A hollow steel upright on a stone router holds a motor, and the wall that faces the wet table must stiffen the box and still let a fitter's fingers in. It fits between two walls 200 mm apart, and between a base plate and a cap 189.5 mm above it. Measured from the middle of the base plate's top, the motor is 86 mm square, centred 78 mm up, and ends 4 mm behind the wall; its plug sits 27 mm up in the middle and reaches 16 mm to each side, while a proximity switch stands at base level with oil lines around it, 55 mm to the left in one upright and to the right in the other; the opening needs a removable cover against spray, the box's four walls share 1.6 kN of weight, and the yearly need is 400.

The neighbours fix the outline at 200 x 189.5 mm, so the opening is the real choice. The motor fills the middle, so fingers pass beside and below it to the plug and the switch. The opening is therefore 156 x 100 mm, which leaves 35 mm on each side of the motor, with 12 mm corners that keep cracks from starting.

Its lower edge is 15.5 mm above the base, because everything to be reached lies low. That leaves 74 mm of unbroken plate above it and 22 mm at each side to tie the box.

The wall is 8 mm S235, laser-cut and welded in. At that thickness the cover's four M4 threads can be tapped straight into it, without nuts inside the box. They lie 60 mm to either side of the middle, 7 mm above and below the opening.

The model, in build123d:

```python
"""Inner wall. x = 0 is its face toward the table; z = 0 lies 34.5 below the top of the base plate, here called the sole."""

from build123d import *

UP = (0, 0, 1)
RIGHT = (1, 0, 0)
LEFT = (-1, 0, 0)
BACK = (0, 1, 0)
ORIGIN = (0, 0, 0)


def both(size, middle=0):
    return (middle - size, middle + size)


WALL = 8
SADDLE_T = 20
GROUND_T = 14.5  # sole and cap: plate of 15, ground after welding
SOLE_TOP = SADDLE_T + GROUND_T
CHEEK_GAP = 200
CHEEK_TOP = 224
HAND_HOLE, HAND_HOLE_Z, HAND_LAP = (156, 100), 100, 14  # to motor plug, home switch and oil lines
HAND_SCREWS = [(y, z) for y in both(60) for z in both(HAND_HOLE[1] / 2 + HAND_LAP / 2, HAND_HOLE_Z)]


def at(point=ORIGIN, way=UP, x=None):
    """A place whose z points along way."""
    return Location(Plane(point, x or (BACK if abs(way[0]) == 1 else RIGHT), way))


def sideways(points, x):
    return [(x, y, z) for y, z in points]


def block(x, y, z, mode=Mode.ADD):
    with Locations((sum(x) / 2, sum(y) / 2, sum(z) / 2)):
        Box(x[1] - x[0], y[1] - y[0], z[1] - z[0], mode=mode)


def drill(points, way, d, depth):
    """Holes into the face that looks along way."""
    with Locations(*[at(p, way) for p in points]):
        Cylinder(d / 2, depth, align=(Align.CENTER, Align.CENTER, Align.MAX), mode=Mode.SUBTRACT)


def outline(plane, *corners):
    """A sketch through corners (u, v), or (u, v, radius)."""
    points = [c[:2] for c in corners]
    if sum(a[0] * b[1] - a[1] * b[0] for a, b in zip(points, points[1:] + points[:1])) < 0:
        points.reverse()
    with BuildSketch(plane) as sketch:
        Polygon(*points, align=None)
        for u, v, radius in (c for c in corners if len(c) == 3):
            fillet(sketch.vertices().sort_by_distance((u, v, 0))[0], radius)
    return sketch.sketch


def oblong(plane, u, v, radius):
    return outline(plane, (u[0], v[0], radius), (u[1], v[0], radius), (u[1], v[1], radius), (u[0], v[1], radius))


with BuildPart() as part:
    block((0, WALL), both(CHEEK_GAP / 2), (SOLE_TOP, CHEEK_TOP))
    extrude(oblong(Plane.YZ, both(HAND_HOLE[0] / 2), both(HAND_HOLE[1] / 2, HAND_HOLE_Z), 12), amount=WALL, mode=Mode.SUBTRACT)
    drill(sideways(HAND_SCREWS, 0), LEFT, 4, WALL)

result = part.part
```
